Background: the bell of a saxophone lies in a padded steel fork at the top of a stand. We need the piece between the stand's spine and that fork.

- Spine: 14 mm square steel tube. Datum: the centre of its top end. A 2.3 mm hole for a 2.9 mm tapping screw is in one side, 9 mm below the top.
- Fork: the flat middle of a strip, 10 mm wide and 2.5 mm thick. Its underside is centred 14 mm above the datum and 5 mm to one side, and its normal leans 59 degrees from the spine's axis.
- An M4 screw through the strip goes into a loose steel nut plate, 13 × 9 × 3 mm.
- The fork must not twist.
- Load: 28 N, acting 64 mm from the strip.
- 3,000 a year.

The angle is fixed, so no joint is needed: a hollow cap slips over the spine and carries a sloping seat for the strip. It is moulded in PA6.

The cavity is 14.45 mm square at the mouth and narrows by 0.6 degrees a side. At the tube's end, 18 mm in, about 0.07 mm of clearance is left, so the draft that the mould needs also takes out the sideways shake there. At the mouth 0.45 mm is left, and the cap can still rock about 0.8 degrees either way. That is some 1 mm at the bell, which a padded fork can bear. One tapping screw keeps the cap on.

The nut plate goes in from below before the spine does, and the cavity's walls stop it from turning. Beside the seat stands a 2.5 mm ledge, as high as the strip is thick; the strip's edge lies against it and can't twist.

With 3.2 mm walls the load gives 28 × 78 / 1,110 mm³ = 2 MPa at the tube's end, which the walls carry easily.

Both screw holes are drilled after moulding, which keeps side cores out of the tool.

The part in OpenSCAD (millimetres):

```openscad
/*
Head. A cap on the spine, with a sloping face and a ledge for the yoke, which is the fork. The yoke doesn't tilt.

The origin is the centre of the cap's mouth, 18 mm below the spine's top end; z runs up the spine.
*/

$fn = 96;

THROAT = [101.5, 0, 192];
THROAT_ANGLE = 38;
STAND = [142.3, 0, 2.4];
STAND_ANGLE = 7;
TUBE = 14;
HEAD_AT = 122;
HEAD_L = 38;
HEAD_WALL = 3.2;
HEAD_SCREW = 9;
HEAD_TAPER = 0.6;
STRIP_T = 2.5;
STRIP_W = 10;
YOKE_Z = 5;
YOKE_BASE = 64;
eps = 0.01;

// z points to the bell
module on_yoke() {
    translate(THROAT)
        rotate([0, THROAT_ANGLE, 0])
            translate([YOKE_BASE, 0, YOKE_Z])
                rotate([-90, 0, 90])
                    children();
}

module on_head_face() {
    translate([0, 0, -HEAD_AT])
        rotate([0, -STAND_ANGLE, 0])
            translate(-STAND)
                on_yoke()
                    translate([0, 0, -STRIP_T / 2])
                        children();
}

module tapered_block(side, r, h, below = 0) {
    c = side / 2 - r;
    hull()
        for (x = [-c, c], y = [-c, c])
            translate([x, y, -below])
                cylinder(
                    h = h + below,
                    r1 = r + below * tan(HEAD_TAPER),
                    r2 = r - h * tan(HEAD_TAPER)
                );
}

module head_form(inset = 0) {
    side = TUBE + 0.45 + 2 * (HEAD_WALL - inset);
    beyond = inset > 0 ? -inset : STRIP_T;
    difference() {
        // the hollow runs out through the mouth
        tapered_block(side, HEAD_WALL + 1 - inset, HEAD_L - inset, inset > 0 ? eps : 0);
        on_head_face() {
            translate([-5 * TUBE, -5 * TUBE, beyond])
                cube(10 * TUBE);
            if (inset == 0) {
                // strip
                translate([-1.5 * TUBE, -(STRIP_W + 0.2) / 2, 0])
                    cube([3 * TUBE, STRIP_W + 0.2, STRIP_T + 1]);
                // above
                translate([-1.5 * TUBE, -2 * TUBE, 0])
                    cube([3 * TUBE, 2 * TUBE, STRIP_T + 1]);
            }
        }
    }
}

module face_hole() {
    on_head_face()
        translate([0, 0, -(HEAD_WALL + 0.1)])
            cylinder(h = HEAD_WALL + 0.1 + eps, d = 4.5);
}

module screw_hole() {
    translate([0, 0, HEAD_SCREW])
        rotate([-90, 0, 0])
            cylinder(h = TUBE, d = 3.2);
}

module head() {
    difference() {
        head_form();
        head_form(HEAD_WALL);
        face_hole();
        screw_hole();
    }
}

head();
```
